Two small servos lie side by side in a robot's forearm and drive the wrist by toothed belts. Each needs a mount on the forearm's flat side that lets its belt be tensioned by 3 mm along the forearm. One design should serve both.

Measured from a motor's axis: the pocket that the motor sits in ends 33 mm above, 33 mm below and, on the outer side, 36 mm away. The other motor's axis is 70 mm away on the inner side. Above the pocket only about 5 mm of wall is left. Below it and on the outer side the casting is solid enough for M4 threads.

Servo: 60 mm square flange, 50 mm pilot, four M4 screws on a 70 mm circle, put in from the motor's side. The belt pulls with about 100 N. The space is covered and dry. 120 a year.

The wall above the pocket is too thin for screws, so the plate hangs on three M4 screws: two below, 41 mm under the motor's axis, and one on an ear at the outer side, 44 mm out. All three land on solid casting, about 8 mm beyond the pocket's edge.

Each screw hole is a slot with 3 mm of travel along the forearm. To tension the belt, the fitter slides plate and motor together.

The plate is laser-cut from 5 mm S235 and zinc plated. Its 5 mm gives the motor's M4 screws full threads, tapped right through. That also lets the plate be turned over: the second motor uses the same part with its ear pointing the other way.

Toward its neighbour the plate reaches 33 mm, so two of them at 70 mm have 4 mm between them in the middle of their slots. Each can slide 1.5 mm toward the other, which leaves 1 mm; the screws' play in the slots can take half of that. With this edge at 34 mm there would be only 2 mm between the plates, 1 mm too little, and one belt's setting could block the other's. A 50.4 mm hole takes the motor's pilot.

The model, in CadQuery:

```python
"""Wrist motor plate."""

import cadquery as cq

CLEAR = {3: 3.4, 4: 4.5, 5: 5.5, 6: 6.6, 8: 9, 10: 11, 12: 13.5, 16: 17.5, 20: 22}  # ISO 273

SERVO_60_PILOT, SERVO_60_PCD, SERVO_60_SCREW = 50, 70, 4
BELT_TAKE_UP = 3
MOTOR_PLATE_T, MOTOR_PLATE_SLOTS = 5, [(-20, -41), (20, -41), (44, -12)]


def square_holes(workplane, pcd):
    """The four flange holes of a servo or gearbox."""
    return workplane.polarArray(pcd / 2, 45, 360, 4)


def motor_slide(shape, slots, t):
    """Carries a 60 mm servo. Its slots tension the belt."""
    plan = (
        cq.Workplane("XY")
        .polyline(shape)
        .close()
        .extrude(t)
        .edges("|Z")
        .fillet(5)
        .faces(">Z")
        .workplane(origin=(0, 0, 0))
        .hole(SERVO_60_PILOT + 0.4)
        .pushPoints(slots)
        .slot2D(BELT_TAKE_UP + CLEAR[4], CLEAR[4])
        .cutThruAll()
    )
    return square_holes(plan, SERVO_60_PCD).hole(SERVO_60_SCREW)


# the inner edge, at -33, leaves the neighbour's plate room to slide
plate = motor_slide(
    [(-33, -48), (34, -48), (52, -22), (52, -2), (34, 31), (-33, 31)], MOTOR_PLATE_SLOTS, MOTOR_PLATE_T
)

result = plate
```
